Please design the front support of a 7 kg output transformer; it takes about half the weight. Datum: x from the middle, z from the underside of the earthed floor, whose upper face is at 1.5.

M5 screws come up through the floor at x ±58. The transformer's two copper terminal blocks bear on the support's front face, with M5 screws through them at x ±46, z 127.5. Their lowest edges are at z 117.5. The blocks carry the output, which must stay insulated from earth. Behind the blocks there are 12 mm before the ferrite begins, and soldered seams round cylinders there, from z 160 up, must stay in view.

The transformer, with this support on it, is lowered over a capacitor bank that fills x ±46 up to z 99.5 and is live; the two must not touch. The air gets warm. 1,000 a year.

The support has to insulate, stay stiff when warm and hold threads, so I choose G10 glass-epoxy laminate. It is routed from 10 mm sheet, which fits the 12 mm gap.

The shape is a gate, 132 mm wide, from the floor up to z 136. That is 24 mm below the cylinders, so the seams can be seen. The opening is 100 mm wide and reaches z 105, which clears the capacitors by 4 mm at each side and 5.5 mm above. Its upper corners have a radius of 8 mm.

What remains is a beam 31 mm deep on two legs 16 mm wide. Each leg has a blind M5 thread in its sole, 12 mm deep, on the leg's centre at x ±58. Two M5 threads go right through the beam for the terminal blocks. From the blocks' lowest edge to the floor the surface path is 116 mm, ample for the floating output. The sole is drilled and tapped in a jig, since it is the sheet's edge.

The model, in OpenSCAD:

```openscad
// Front upright, drawn lying down: y is the brief's height z, from the underside of the floor; z here runs through the sheet, with the front face at +5.

$fn = 96;

PITCH = 0.8;  // M5
TAP_DRILL = 4.2;
TAP_RUN_OUT = 2.5;  // pitches drilled beyond a blind thread
DRILL_POINT = 140;  // the drill's angle
CHASSIS_T = 1.5;  // the earthed floor's thickness; the upright stands on it
BLOCK_SCREW_X = 46;
MOUNT_Z = 127.5;
UPRIGHT_W = 132;
UPRIGHT_TOP = 136;
UPRIGHT_T = 10;
UPRIGHT_SCREW_X = 58;
UPRIGHT_THREAD_L = 12;
ARCH_W = 100;  // the upright straddles the bank and touches none of its metal
ARCH_TOP = 105;
ARCH_R = 8;
eps = 0.01;

// Round bosses, or holes, from z0 to z1.
module rod(d, z0, z1) {
    translate([0, 0, z0]) cylinder(d = d, h = z1 - z0);
}

// Square bosses, or pockets, from z0 to z1.
module block(w, h, z0, z1) {
    translate([-w / 2, -h / 2, z0]) cube([w, h, z1 - z0]);
}

// Pads with round corners.
module pad(w, h, r, z0, z1) {
    translate([0, 0, z0])
        linear_extrude(z1 - z0)
            offset(r) square([w - 2 * r, h - 2 * r], center = true);
}

function point_length(d) = d / 2 / tan(DRILL_POINT / 2);

// Blind hole that ends in the drill's point.
module drilled(d, depth) {
    rotate_extrude()
        polygon([[0, eps], [d / 2, eps], [d / 2, -depth], [0, -depth - point_length(d)]]);
}

// Blind thread, down from its mouth.
module tapped_hole(d, pitch, depth) {
    drilled(TAP_DRILL, depth + TAP_RUN_OUT * pitch);
    rod(d, -depth, eps);
}

module upright_cuts(screw_x, arch_top) {
    for (way = [-1, 1]) {
        translate([way * UPRIGHT_SCREW_X, CHASSIS_T, 0])
            rotate([90, 0, 0])
                tapped_hole(5, PITCH, UPRIGHT_THREAD_L);
        translate([way * screw_x, MOUNT_Z, 0])
            rod(5, -UPRIGHT_T / 2 - eps, UPRIGHT_T / 2 + eps);
    }
    pad(ARCH_W, 2 * arch_top, ARCH_R, -UPRIGHT_T / 2 - eps, UPRIGHT_T / 2 + eps);
}

difference() {
    translate([0, (UPRIGHT_TOP + CHASSIS_T) / 2, 0])
        block(UPRIGHT_W, UPRIGHT_TOP - CHASSIS_T, -UPRIGHT_T / 2, UPRIGHT_T / 2);
    upright_cuts(BLOCK_SCREW_X, ARCH_TOP);
}
```
